Covers the controller on the palm side of a prosthetic hand. Datum: the drive axis and the gear case's top face; x toward the palm, y across, z downward.

- Gear case: 30 mm wide, palm face at x 13.5. At its top a lug, 3.2 mm thick, reaches x 21.5; wires come down through it at x 13 to 20, y ±8.5.
- Board: 30 × 14.4 mm, front face at x 16, from z 5.6 to 20. Keep 6 mm free before it.
- Below the board, from z 22.3, the case reaches out to x 26. Side plates begin at z 23.2.
- A back cover begins at x −6.3; thin leads run to it from the board along the case's −y flank.
- Fastening point: one M2 thread in a post on the case's +y side, at x −2.5, z 12.5; the post ends at y 18.3.
- Loads: knocks, and a tight glove pulled over it.
- Must come off for service. 2,000 a year.

At this volume a small hood pays for an injection mould, and ABS takes knocks. The wall is 1.2 mm.

The hood opens toward the back and slides on from the palm. Its front lies at x 23.5, which leaves 6.2 mm before the board. The sides run back to x −6, past the case's flanks, so that one of them reaches the screw post. A side pin in the mould, keyed against turning, makes its hole and countersink.

Top and bottom are cut out for the case and end 0.1 mm from its palm face. A knock on the front is thus carried by the case, not by the board or the screw.

The top slopes to pass under the lug and has an opening 20 mm wide for the wires. The sides taper by 0.75° and the top and bottom by more, so the hood leaves its core. Rounded front corners and edges let the glove slide over.

A cap-head screw would not: in a plain hole, an M2 head would stand 2 mm proud of the side, where the glove can catch. The 2.4 mm hole therefore has a 90° countersink, 4.4 mm wide and 1 mm deep, for a flat-head M2 × 5 screw, which lies flush and reaches 3.8 mm into the post; 0.2 mm of the wall stays below the countersink, backed by the post. Hole and countersink are also drawn out by 0.4 mm along x: a round cone would hold the hood 0.1 mm off the case, and the screw would take the knock. Drawn out, they let the hood move back by 0.2 mm, so it meets the case first.

The part in FreeCAD (millimetres):

```python
"""Board cover. x and y are the brief's; z points up here, and the gear case's top face lies at z -8."""

import FreeCAD as App
import Part
from FreeCAD import Vector
from math import radians, tan

MOULD_DRAFT = 0.75
CASE_HALF = 15
COVER, COVER_HALF, COVER_WALL = ((-6, -9), (-6, -31), (0, -30.3), (23.5, -29.4), (23.5, -12.4)), 19.6, 1.2
COVER_CORNER, COVER_EDGE, COVER_PLAY = 3, 1.5, 0.1  # under a knock, the ends of the cut-outs rest on the gear case
COVER_SCREW = (-2.5, -20.5)
SCREW_HOLE, SCREW_SINK, SCREW_SLIDE = 2.4, 4.4, 0.4  # for a flat-head M2; drawn out along x, so that its cone lets the hood reach the case
CASE_PALM = 13.5
WIRE_WAY = (16.6, 0)


def long_hole(spot, d, height):
    """The outline of a screw hole at a height above the case's side, drawn out along x."""
    x, z = spot
    y, r = CASE_HALF + height, d / 2
    left, right = x - SCREW_SLIDE / 2, x + SCREW_SLIDE / 2
    return Part.Wire([
        Part.LineSegment(Vector(left, y, z - r), Vector(right, y, z - r)).toShape(),
        Part.Arc(Vector(right, y, z - r), Vector(right + r, y, z), Vector(right, y, z + r)).toShape(),
        Part.LineSegment(Vector(right, y, z + r), Vector(left, y, z + r)).toShape(),
        Part.Arc(Vector(left, y, z + r), Vector(left - r, y, z), Vector(left, y, z - r)).toShape(),
    ])


def hood(mouth, front, half, corner, draft, start, end):
    """A cover's plan, extruded between two heights: open at one x, drawn in and rounded toward the other."""
    narrow = half - abs(front - mouth) * tan(radians(draft))
    corners = ((mouth, -half), (front, -narrow), (front, narrow), (mouth, half), (mouth, -half))
    plan = Part.Face(Part.makePolygon([Vector(x, y, start) for x, y in corners]))
    block = plan.extrude(Vector(0, 0, end - start))
    uprights = [e for e in block.Edges if e.BoundBox.XMin > front - 0.1 and e.BoundBox.ZLength > 1]
    return block.makeFillet(corner, uprights)


def cover_body(inset=0):
    side = [(x - inset * (k > 2), z + inset * (1 if 0 < k < 4 else -1)) for k, (x, z) in enumerate(COVER)]
    outline = Part.makePolygon([Vector(x, -COVER_HALF, z) for x, z in side + side[:1]])
    body = Part.Face(outline).extrude(Vector(0, 2 * COVER_HALF, 0))
    plan = hood(side[0][0], side[-1][0], COVER_HALF - inset, COVER_CORNER - inset, MOULD_DRAFT, COVER[1][1], 0)
    body = body.common(plan).removeSplitter().Solids[0]
    # the long edges of the sides and the corners' arcs, above and below
    edges = [e for e in body.Edges if abs(e.CenterOfMass.y) > CASE_HALF and e.BoundBox.XLength > 0.1]
    return body.makeFillet(COVER_EDGE - inset, edges)


mouth, bottom = COVER[1]
cover = cover_body().cut(cover_body(COVER_WALL))
cover = cover.cut(hood(mouth, CASE_PALM + COVER_PLAY, CASE_HALF + 0.35, 0.2, MOULD_DRAFT, bottom, 0))
cover = cover.cut(hood(0, WIRE_WAY[0] + 4.5, 10.3, 2, MOULD_DRAFT, -15, 0))  # wire way
skin = COVER_HALF - (COVER_SCREW[0] - mouth) * tan(radians(MOULD_DRAFT)) - CASE_HALF  # height of the side's outside at the screw
cover = cover.cut(Part.Face(long_hole(COVER_SCREW, SCREW_HOLE, 0)).extrude(Vector(0, COVER_HALF, 0)))
sink = Part.makeLoft([long_hole(COVER_SCREW, SCREW_SINK + 2 * rise, skin + rise) for rise in (-1.5, 0.1)], True, True)
cover = cover.cut(sink)  # 90 degree countersink

result = cover.removeSplitter()
Part.show(result)
```
